- The 400 V winding of one transformer phase: 231 V, 722 A continuous, 866 A at shift peaks, 50 Hz. 450 a year.
- Limb: 525 cm² of net iron, to run at about 1.3 T.
- Inside: a former, 252 x 322 mm outside, corner radius 11 mm.
- Outside: the 10 kV winding, 425 x 495 mm inside and 436 mm high. A gap of 43.5 mm between the windings sets the impedance.
- Cooling: air ducts at least 10 mm wide, kept open by 10 mm wide sticks. On the long sides these stand 48 mm apart, counted from the middle.
- Terminals: two 80 x 8 mm copper bars at the middle of the rear short side, the start bar on the winding's inside and the finish bar on its outside.
- Fault: 12 kA for 2 s. The 31 kA peak presses the winding inward with 0.7 MPa, which the sticks lead to the former.
- Class F, air at 40 °C.

Fifteen turns give 231/15 = 15.4 V each, and 15.4/(4.44 x 50 x 0.0525) = 1.3 T. Start and finish lie on the same side, so the count is whole.

The conductor is one length of copper foil, 436 x 1.2 mm, wound with prepreg and oven-cured. It is as high as the 10 kV winding, and its current can spread to match that winding's, which keeps axial forces low. It runs at 722/523 = 1.4 A/mm², and at 866/523 = 1.7 A/mm² in the peaks. A fault's 12 kA is 23 A/mm² and warms it by about 7 K in 2 s.

Eight turns form an inner pack of 12 mm, seven an outer one of 11 mm. A 10 mm duct parts them and another lies inside, so the inner pack has a duct on both faces and the outer one on its inner face. The outside, 338 x 408 mm, leaves the 43.5 mm gap.

The foil climbs from pack to pack on a long side, within 36 mm. Two sticks leave 48 - 10 = 38 mm, so the ramp clears both and no joint is needed.

The model, in CadQuery:

```python
"""LV winding. One unbroken foil: an inner pack, a ramp over the duct sticks, and an outer pack."""

import cadquery as cq

LIMB_X, LIMB_Y = 115, 150  # a limb's room; its four legs, 216 x 290, are laced through a bore of 226 x 312 and packed tight afterwards
WINDING_H = 436
INNER_PACK = (21, 33)
OUTER_PACK = (43, 54)
FOIL_T = 1.2
CROSSOVER_Y = (-138, -102)  # where the foil climbs over the middle duct, between the first two sticks past a corner


def round_limb(distance):
    """The block, as high as the winding, whose outline runs round a limb at this distance."""
    return (
        cq.Workplane("XY")
        .rect(2 * (LIMB_X + distance), 2 * (LIMB_Y + distance))
        .extrude(WINDING_H)
        .edges("|Z")
        .fillet(distance)
    )


inner, outer, (start, end) = LIMB_X + INNER_PACK[1], LIMB_X + OUTER_PACK[0], CROSSOVER_Y
piece = (
    cq.Workplane("XY")
    .polyline([(inner - FOIL_T, start), (inner, start), (outer + FOIL_T, end), (outer, end)])
    .close()
    .extrude(WINDING_H)
)
for bore, outside in (OUTER_PACK, INNER_PACK):
    piece = piece.union(round_limb(outside).cut(round_limb(bore)))

result = piece
```
